- Hangs on the right side of a tank crawler that works sideways on a wall, and lifts that side by at least 10.5 kg.
- It must slide 70 mm lengthwise to trim the robot, and come off by hand for floor work. One gloved hand should carry it.
- Datum: the body's side is x 0, outward positive; y from the middle, z from the floor.
- The side has a waist 22 deep, flat from y -205 to 205, with flanks at 45 degrees.
- Two 12 mm studs stand out at y ±144, z 115. Their knobs bear on 24 mm washers at x 110 and pull up to 940 N each.
- Under each washer lies a slotted PVC liner, 88.2 x 18.5 outside and 30 deep, for the load.
- Room: y -420 to 420 at either end of travel, z 22 to 208.
- Depth to 8 m. 30 a year.

940 N under a 24 mm washer would crush foam beside a slot, so the liners take it. Each PVC liner is glued into a pocket with 0.1 mm of play and spreads the pull over 59 cm2 of wall, or 0.16 MPa.

The body is rigid closed-cell foam, milled from one block and coated. It is 726 long and 175 high. A tongue fills the waist and bears on its floor. It is 336 long at the tip, so it slides 35 mm each way and stops 2 mm short of the corners. Slots of 82.2 x 12.5 give the studs the same travel and set its ends.

A window of 142 x 72 is the hand hold, with a 36 mm gate open downward. The outer corners are clipped by 40 mm.

About 13.3 litres remain, which lift 12 kg at a foam density of 100 kg/m3.

The part in build123d (millimetres):

```python
"""Float, in the middle of its travel. Here z 0 is its underside, 28 above the floor."""

import math
from build123d import *

LEFT = (-1, 0, 0)
BOTH = (1, -1)
BODY_W = 600
WAIST_X, WAIST_Y = 278, 205
WAIST_STEP = BODY_W / 2 - WAIST_X  # depth of the waist, with flanks at 45 degrees
STUD_Y, STUD_Z, STUD_D = 144, 115, 12
FLOAT_W, FLOAT_L, FLOAT_H, FLOAT_Z = 110, 726, 175, 28
FLOAT_CLIP, FLOAT_EDGE = 40, 3
FLOAT_TRAVEL = 70
FLOAT_GAP = 0.5  # to the ends of the side wall
TONGUE_Y = WAIST_Y - FLOAT_TRAVEL / 2 - 2
FLOAT_SLOT, FLOAT_WINDOW, FLOAT_WINDOW_Z, FLOAT_GATE = 12.5, 72, 76, 36
FLOAT_SLOTS = [(s * STUD_Y, STUD_Z - FLOAT_Z) for s in BOTH]
FLOAT_LINER_T, FLOAT_LINER_L, FLOAT_LINER_PLAY = 3, 30, 0.1  # bonded into the mouth of each slot and painted over; it bears the washer, and spreads the clamp over 59 cm2 of foam


def corners_at(sketch, points):
    return [v for v in sketch.vertices() if any(math.dist((v.X, v.Y), point) < 0.01 for point in points)]


def float_sketch():
    root = TONGUE_Y + WAIST_STEP + FLOAT_GAP
    half = [(FLOAT_W, FLOAT_L / 2 - FLOAT_CLIP), (FLOAT_W - FLOAT_CLIP, FLOAT_L / 2), (FLOAT_GAP, FLOAT_L / 2), (FLOAT_GAP, root), (-WAIST_STEP, TONGUE_Y)]
    with BuildSketch() as sketch:
        Polygon(*half, *[(x, -y) for x, y in half[::-1]], align=None)
        fillet(corners_at(sketch, [(FLOAT_GAP, root), (FLOAT_GAP, -root)]), 11)
        fillet(corners_at(sketch, [(x, s * y) for x, y in (*half[:3], half[4]) for s in BOTH]), FLOAT_EDGE + 1)
    return sketch.sketch


def float_slot(grow=0):
    with BuildSketch() as sketch:
        SlotOverall(FLOAT_TRAVEL + STUD_D + 0.2 + 2 * grow, FLOAT_SLOT + 2 * grow)
    return sketch.sketch


def float_pockets():
    with BuildSketch() as sketch:
        with Locations(*FLOAT_SLOTS):
            add(float_slot(FLOAT_LINER_T + FLOAT_LINER_PLAY))
    return sketch.sketch


def float_openings():
    """The two stud slots, and the window with its gate, seen from the side."""
    with BuildSketch() as sketch:
        with Locations((0, FLOAT_WINDOW_Z)):
            SlotCenterToCenter(FLOAT_TRAVEL, FLOAT_WINDOW)
            Rectangle(FLOAT_GATE, FLOAT_H, align=(Align.CENTER, Align.MAX))
        with Locations(*FLOAT_SLOTS):
            add(float_slot())
    return sketch.sketch


with BuildPart() as block:
    extrude(float_sketch(), amount=FLOAT_H)
    fillet([edge for face in block.faces().filter_by(Axis.Z) for edge in face.edges()], FLOAT_EDGE)
    extrude(Plane.YZ * float_openings(), amount=FLOAT_W + 1, both=True, mode=Mode.SUBTRACT)
    extrude(Plane.YZ.offset(FLOAT_W) * float_pockets(), amount=FLOAT_LINER_L, dir=LEFT, mode=Mode.SUBTRACT)

result = block.part
```
